- Plate that joins the fixed neck of a drone's turning camera head to the servo that drives the head. 120 a year.
- Datum: the upright turning axis, x right, y rear, mm.
- Below: four neck pillars, M3, at radius 19.25 and -105, -15, 75 and 165 degrees.
- Above: two servo posts, 7 wide, at x = -34.85 and 14.65, from y = -31.6 to -46.1, with M2.5 threads at y = -42.9. Also two M3 pillars at (±18, 25).
- The gears turn through the plate's plane and reach 13.9 from the axis. They are mitre gears with a mean pitch radius of 10.6.
- Load: 0.9 kg hangs from the neck pillars; the servo turns the head in the neck's ball bearings with up to 1.8 N m.
- Keep 5 mm clear round (-45, -46), where a hex key comes up, and round a cord at (-34, -8).

Everything mounts on flat faces with upright screws, so this is a routed plate: 3K twill carbon in epoxy, 50 GPa or more, 2 mm, drilled and cut in one set-up.

The load is small. The neck's bearings keep the turning torque off its screws, but pass on the sideways push of the gear teeth. At peak torque that is 1.8 / 0.0106 = 170 N, so each of the four neck screws takes 42 N, which is about 7 MPa on the edge of its hole.

The centre hole is the tight spot. The gears need 13.9 mm of radius, and the neck screws' 3.2 mm holes begin at 17.65. A 30.4 mm hole leaves the gears 1.3 mm and keeps 2.4 mm of laminate inside the screws.

The outline follows the parts it carries. The front runs 1 mm past the posts, and the left front corner stops 6.6 mm short of the hex key's line. Behind the left post the edge steps in to x = -24.75, which leaves the cord free. The corners are rounded to 3 mm.

CAD program (CadQuery, mm):

```python
"""Gear deck."""

from math import cos, radians, sin
import cadquery as cq

THICK = 2
CLEAR = {2.5: 2.7, 3: 3.2}  # clearance holes
GEAR_HOLE = 30.4
POST = (7, 14.5, 20)
SERVO_L = 40.4
SERVO_AXIS = 10.1
SERVO_UP = 10
SERVO_BOSS = (13, 1.6)
SERVO_HOLES = (49.5, 10)
GEAR_HUB = 19.5
SERVO_Y = -(GEAR_HUB + 0.5 + SERVO_BOSS[1] + SERVO_UP)
POST_X = [SERVO_AXIS - SERVO_L / 2 + side * SERVO_HOLES[0] / 2 for side in (-1, 1)]
POST_BOLT = 11.3
REAR_PILLARS = [(-18, 25), (18, 25)]
NECK_BOLT_R = 19.25
NECK_BOLT_ANGLE = -105


def polar(r, angle):
    return r * cos(radians(angle)), r * sin(radians(angle))


def circle_of(r, count, start=0):
    return [polar(r, start + 360 * k / count) for k in range(count)]


POST_BOLTS = [(x, SERVO_Y - POST_BOLT) for x in POST_X]
NECK_BOLTS = circle_of(NECK_BOLT_R, 4, NECK_BOLT_ANGLE)

left, right, front = POST_X[0] - POST[0] / 2, POST_X[1] + POST[0] / 2, SERVO_Y - POST[1] - 1
side, rear = NECK_BOLT_R + 5.5, REAR_PILLARS[1][1] + 5
deck = (
    cq.Workplane("XY")
    .polyline([(left, front), (right, front), (side, -side), (side, rear), (-side, rear), (-side, 2 - side), (left, SERVO_Y + 1)])
    .close()
    .extrude(THICK)
    .edges("|Z")
    .fillet(3)
    .faces(">Z")
    .workplane(origin=(0, 0, 0))
    .pushPoints([(0, 0)])
    .hole(GEAR_HOLE)
    .pushPoints(NECK_BOLTS + REAR_PILLARS)
    .hole(CLEAR[3])
    .pushPoints(POST_BOLTS)
    .hole(CLEAR[2.5])
)

result = deck
```
